- One design for three hinge points on the front of a cleaning robot: two for the arms of its brush head, one for the actuator that lifts it.
- Datum: the mounting wall's face. The pin's axis is parallel to it, 18 mm out. The pin is 12 mm.
- Wall: 5 mm aluminium with four 5.5 mm holes, 23 mm apart along the pin and 26 mm across it, centred on the pin.
- What swings on the pin: an arm 12 mm wide over its bush flanges, with an end radius of 13 mm, or an actuator eye 12 mm wide with a radius of 12 mm.
- One bracket sits in a recess 48 mm wide, whose edge lies 24 mm above the pin's axis.
- Load: 750 N in any direction across the pin.
- Outdoors, dusty. 600 a year.

A clevis milled from a 6061 block suits all three places. A bent sheet clevis would have thin ears for the pin and little depth for threads.

The slot is 12.8 mm wide, 0.8 more than arm or eye. Its floor is 4 mm thick, so an arm's 13 mm end clears it by 1 mm. The body is 34 mm wide, which leaves ears of 10.6 mm. At 750 N the pin presses on them with 750 / (12 × 21.2) = 3 MPa. Both eyes are reamed in one pass, so the pin runs true.

The four M5 threads go 9 mm deep from the back, up into the ears and clear of the pin's bore. Screws come from behind the wall, and nothing stands beside the bracket. It is 44 mm high, so it stays 2 mm inside the recess's edge. The ears taper to a 14 mm radius round the pin.

CAD program (build123d, mm):

```python
"""Pivot bracket."""

import math
from functools import cache
from build123d import *

RIGHT, LEFT = SIDES = (-1, 1)
UP = (Align.CENTER, Align.CENTER, Align.MIN)
DOWN = (Align.CENTER, Align.CENTER, Align.MAX)
BRACKET_TAP = 9
PIVOT_OUT = 18
BRACKET_WIDTH, BRACKET_HEIGHT, BRACKET_R, BRACKET_SLOT, BRACKET_BASE, BRACKET_SCREWS = 34, 44, 14, 12.8, 4, (23, 26)
PIVOT_PIN = 12


def polar(centre, radius, angle):
    return (centre[0] + radius * math.cos(math.radians(angle)), centre[1] + radius * math.sin(math.radians(angle)))


def heading(a, b):
    return math.degrees(math.atan2(b[1] - a[1], b[0] - a[0]))


def corners_of(centre, width, height):
    return [(centre[0] + i * width / 2, centre[1] + j * height / 2) for i in SIDES for j in SIDES]


def loop_round(wheels, grow=0):
    """The line that a string takes, anticlockwise, round wheels (x, y, radius); a negative radius is a hollow."""
    wheels = [(x, y, r + grow) for x, y, r in wheels]
    straights = []
    for a, b in zip(wheels, wheels[1:] + wheels[:1]):
        way = heading(a, b) - math.degrees(math.asin((b[2] - a[2]) / math.dist(a[:2], b[:2])))
        straights.append((polar(a, a[2], way - 90), polar(b, b[2], way - 90)))
    edges = []
    for (start, end), (onward, _) in zip(straights, straights[1:] + straights[:1]):
        edges.append(Edge.make_line(start, end))
        if math.dist(end, onward) > 1e-6:
            edges.append(Edge.make_tangent_arc(end, Vector(end) - Vector(start), onward))
    return edges


def wrapped(wheels, grow=0):
    return Face(Wire(loop_round(wheels, grow)))


def facing(at, way, x_dir=None):
    """A place whose z points along way."""
    return Plane(origin=at, z_dir=way, x_dir=x_dir or ((0, 1, 0) if way[0] else (1, 0, 0))).location


def drill(places, diameter, depth):
    """Holes that go down from each place."""
    with Locations(*places):
        Cylinder(diameter / 2, depth, align=DOWN, mode=Mode.SUBTRACT)


BRACKET_OUTLINE = [(-BRACKET_HEIGHT / 2 + 1, 1, 1), (BRACKET_HEIGHT / 2 - 1, 1, 1), (BRACKET_HEIGHT / 2 - 4, 6, 4), (0, PIVOT_OUT, BRACKET_R), (4 - BRACKET_HEIGHT / 2, 6, 4)]


@cache
def make_pivot_bracket():
    """A clevis for each arm and for the actuator; z points away from the front wall."""
    with BuildPart() as bracket:
        extrude(Plane.YZ * wrapped(BRACKET_OUTLINE), BRACKET_WIDTH / 2, both=True)
        with Locations((0, 0, BRACKET_BASE)):
            Box(BRACKET_SLOT, BRACKET_HEIGHT, 2 * PIVOT_OUT, align=UP, mode=Mode.SUBTRACT)
        drill([facing((BRACKET_WIDTH / 2, 0, PIVOT_OUT), (1, 0, 0))], PIVOT_PIN, BRACKET_WIDTH)
        drill([facing((x, y, 0), (0, 0, -1)) for x, y in corners_of((0, 0), *BRACKET_SCREWS)], 5, BRACKET_TAP)
    return bracket.part


result = make_pivot_bracket()
```
